A vacuum gripper has to hang on a robot wrist with a standard tool face.
- Robot side: ISO 9409-1-80-6-M8, a face 100 mm across with a 50 mm recess 6 mm deep, six M8 threads 13 mm deep on an 80 mm circle, and an 8 mm pin hole on that circle, midway between two threads.
- Gripper side: the flat roof of an extruded bar, 150 mm wide. It has four M6 threads on a 110 × 84 mm rectangle, centred on the wrist's axis. The 110 mm sides run along the bar, parallel to the line from the axis to the pin. The roof can only be screwed from above.
- The wrist can apply 107 N·m.
- Everything hangs below the wrist, so each gram comes off the payload, and height adds to the lever when the gripper tilts.
- Fitters swap grippers on site with ordinary keys. 400 a year.

The two screw patterns need opposite access: the M8 go up into the robot, the M6 down into the bar. So the piece is a round neck, 100 mm across, on a 130 × 110 mm foot. It is bolted to the robot first, with the M8 heads sunk in 13 mm wells from below. The bar is then screwed on through the foot's corners, where the keys pass beside the neck.

From the robot's face to the bar's roof it is 22 mm high, and 26 mm with its spigot. The wells leave 9 mm under the M8 heads, and a 20 mm screw then has 11 mm of thread in the robot. A 4 mm spigot of 49.92 mm centres it in the recess, a reamed hole holds the 8 mm pin, and a 36 mm bore saves weight.

The foot is 6 mm thick. With 107 N·m over rows 84 mm apart, each M6 pulls 637 N at about 19 mm from the neck. Spread at 45° to each side, the pull bends a 38 mm width of the foot, which gives some 53 MPa, a fifth of the yield strength of 6061-T6. Milling 6061 plate in two set-ups needs no mould.

CAD program (CadQuery, mm):

```python
"""Gripper adapter. Mates with ISO 9409-1-80-6-M8."""

import cadquery as cq

LEAD_IN = 0.5
CLEAR = {2.5: 2.9, 3: 3.4, 4: 4.5, 5: 5.5, 6: 6.6, 8: 9, 10: 11, 12: 13.5, 16: 18}

RING_100_RIM = 50  # radius of the robot's tool face, and of the neck
TOOL_PCD = 80
TOOL_RECESS = 50
TOOL_PIN = 8
ADAPTER_NECK, ADAPTER_PLATE, ADAPTER_SIZE, ADAPTER_SCREWS = 16, 6, (130, 110), (110, 84)


def reamed_hole(d, depth):
    """Cutter for a reamed hole down from the origin, with its drill point."""
    r, core = d / 2, d / 2 - 0.1
    full = depth - 0.1
    return (
        cq.Workplane("XZ")
        .polyline([(0, 0), (r, 0), (r, -full), (core, -full), (core, -depth), (0, -depth - 0.6 * core)])
        .close()
        .revolve(360, (0, 0), (0, 1))
    )


ADAPTER_HEIGHT, ADAPTER_SPIGOT, ADAPTER_PLAY, ADAPTER_WELL, ADAPTER_BORE, ADAPTER_CORNER = ADAPTER_NECK + ADAPTER_PLATE, 4, 0.04, (15, 13), 36, 8

spigot = TOOL_RECESS / 2 - ADAPTER_PLAY

# Plate, neck and spigot
adapter = (
    cq.Workplane("XY", origin=(0, 0, -ADAPTER_HEIGHT))
    .box(*ADAPTER_SIZE, ADAPTER_PLATE, centered=(True, True, False))
    .edges("|Z").fillet(ADAPTER_CORNER)
    .faces(">Z").workplane(origin=(0, 0, 0)).circle(RING_100_RIM).extrude(ADAPTER_NECK)
    .faces(">Z").workplane(origin=(0, 0, 0)).circle(spigot).extrude(ADAPTER_SPIGOT)
    .faces(">Z").edges().chamfer(LEAD_IN)
)

# Bore, tool screws in their wells, and gripper screws, all from the underside
adapter = (
    adapter.faces("<Z").workplane(origin=(0, 0, 0)).tag("underside")
    .hole(ADAPTER_BORE)
    .workplaneFromTagged("underside")
    .polarArray(TOOL_PCD / 2, 30, 360, 6)
    .cboreHole(CLEAR[8], *ADAPTER_WELL)
    .workplaneFromTagged("underside")
    .rarray(*ADAPTER_SCREWS, 2, 2)
    .hole(CLEAR[6])
)

# Locating pin in the tool face
adapter = adapter.cut(reamed_hole(TOOL_PIN, 11).translate((TOOL_PCD / 2, 0, 0)))

result = adapter
```
